Between the engine and a flail rotor, a short shaft passes power from one belt to the next. Datum: the middle plane of the engine belt's pulley.

- The rotor belt's pulley lies at 229 mm. Both pulleys are 25 mm wide with a 25 mm bore, an 8 × 7 × 20 key and a set screw.
- Two sealed bearings, 25 × 52 × 15, lie from 24.5 to 39.5 mm and from 174.7 to 189.7 mm. They must not creep on the shaft, and the first one holds it endways.
- The housing's bore between them is 40 mm.
- Torque 46 N m at 3,200 rpm. Belt pulls are about 1.4 kN on the engine's side and 1.2 kN on the rotor's.
- Belts and pulleys are changed in the field.
- 300 machines a year, one shaft in each.

Bright C45 bar of 30 mm already has the diameter that the middle needs, so only the ends are turned. The step down to 25 mm makes a shoulder for each bearing. The 30 mm part clears the housing by 5 mm.

The bearings' seats are 25.01 mm, a light press fit that stops the inner rings from creeping. At that size out to the tips, the shaft would be 0.01 mm bigger than the pulleys' bores, so they would have to be pressed on and pulled off, which won't do for a change in the field. The last 30 mm at each end therefore come down to 25 h6 (24.987 to 25.000 mm), on which the pulleys slide; the bearings sit further in and keep their 25.01 mm. The shaft is 254 mm long and ends flush with the pulleys.

The rotor's belt overhangs most: 1,200 N × 47 mm = 56 N m at the outer bearing, or 37 MPa in bending. Torsion adds 15 MPa.

The keyseats are milled 4 mm deep. A key's straight 12 mm carries 46 / 0.0125 = 3,700 N, or 77 MPa on the shaft's side, which is why I chose C45 over a plain structural steel.

The model, in build123d:

```python
"""Cross shaft, along z. Its origin is at the end on the engine belt's side, so the brief's datum lies at z = 12.5."""

import math
from build123d import *

def step(point, distance, angle):
    """The point that lies so far from another, in that direction."""
    return point[0] + distance * math.cos(math.radians(angle)), point[1] + distance * math.sin(math.radians(angle))


def heading(a, b):
    return math.degrees(math.atan2(b[1] - a[1], b[0] - a[0]))


B6205 = (25, 52, 15)
TIGHT = 0.02  # a bearing's press fit: N7 in a hub, k5 on a journal
PULLEY_W = 25
ARM_Y = 352
ARM_T = 10
HEAD_Y = 515
END_T = 5
FLANGE_T = 8
FLANGE_Y = HEAD_Y + END_T
INNER_Y, OUTER_Y, SHAFT_D = 337.5, 566.5, 25  # belt planes, from the middle of the machine; shaft diameter
BACK_Y = FLANGE_Y + FLANGE_T
X = Vector(1, 0, 0)


def path(points, closed=True):
    """Lines through the points, with an arc at each corner that has a radius."""
    spots, corners = [Vector(p[0], p[1]) for p in points], []
    for k, (point, spot) in enumerate(zip(points, spots)):
        if len(point) < 3 or not point[2]:
            corners.append([spot])
            continue
        back, on = (spots[k - 1] - spot).normalized(), (spots[(k + 1) % len(spots)] - spot).normalized()
        half = math.radians(back.get_angle(on)) / 2
        tangent, crown = point[2] / math.tan(half), point[2] / math.sin(half) - point[2]
        corners.append([spot + back * tangent, spot + (back + on).normalized() * crown, spot + on * tangent])
    edges = []
    for k, corner in enumerate(corners):
        if len(corner) == 3:
            edges.append(Edge.make_three_point_arc(*corner))
        following = corners[(k + 1) % len(corners)][0]
        if (closed or k < len(corners) - 1) and (following - corner[-1]).length > 1e-6:
            edges.append(Edge.make_line(corner[-1], following))
    return Wire(edges)


def area(points):
    return sum(a[0] * b[1] - b[0] * a[1] for a, b in zip(points, [*points[1:], points[0]])) / 2


def turned(points, chamfer_size=0.5):
    """Revolves (radius, z) points about z, with a chamfer on each square outside edge."""
    points, profile = points if area(points) > 0 else points[::-1], []
    for before, point, after in zip([points[-1], *points], points, [*points[1:], points[0]]):
        square = abs((heading(point, after) - heading(before, point)) % 360 - 90) < 1
        if square and len(point) == 2 and point[0] and chamfer_size and min(math.dist(before[:2], point), math.dist(point, after[:2])) > 2 * chamfer_size:
            profile += [step(point, chamfer_size, heading(point, before)), step(point, chamfer_size, heading(point, after))]
        else:
            profile.append(point)
    revolve(Plane.XZ * Face(path(profile)), Axis.Z)


KEY, KEY_DEPTH = (8, 7, 20), 4  # DIN 6885 A: width, height, length; depth in the shaft


def keyseat(z):
    """Cuts the seat of a key into a shaft along z, on its +x side."""
    extrude(Plane.YZ.offset(SHAFT_D / 2 - KEY_DEPTH) * Pos(0, z) * Face(path([(x * KEY[0] / 2, y * KEY[2] / 2, KEY[0] / 2) for x, y in ((-1, -1), (1, -1), (1, 1), (-1, 1))])), 5, dir=X, mode=Mode.SUBTRACT)


CROSS_TUBE_Y = (ARM_Y + ARM_T, BACK_Y)
SHAFT_FLOAT = 0.8
PULLEY_SEAT = 30  # length at each end that is turned to 25 h6, on which a pulley slides

start, r = INNER_Y - PULLEY_W / 2, (SHAFT_D + TIGHT / 2) / 2
a, b, end = CROSS_TUBE_Y[0] + B6205[2] - start, CROSS_TUBE_Y[1] - B6205[2] - SHAFT_FLOAT - start, OUTER_Y + PULLEY_W / 2 - start
with BuildPart() as shaft:
    turned([(0, 0), (SHAFT_D / 2, 0), (SHAFT_D / 2, PULLEY_SEAT), (r, PULLEY_SEAT), (r, a), (15, a),
            (15, b), (r, b), (r, end - PULLEY_SEAT), (SHAFT_D / 2, end - PULLEY_SEAT), (SHAFT_D / 2, end), (0, end)])
    keyseat(PULLEY_W / 2)
    keyseat(end - PULLEY_W / 2)

result = shaft.part
```
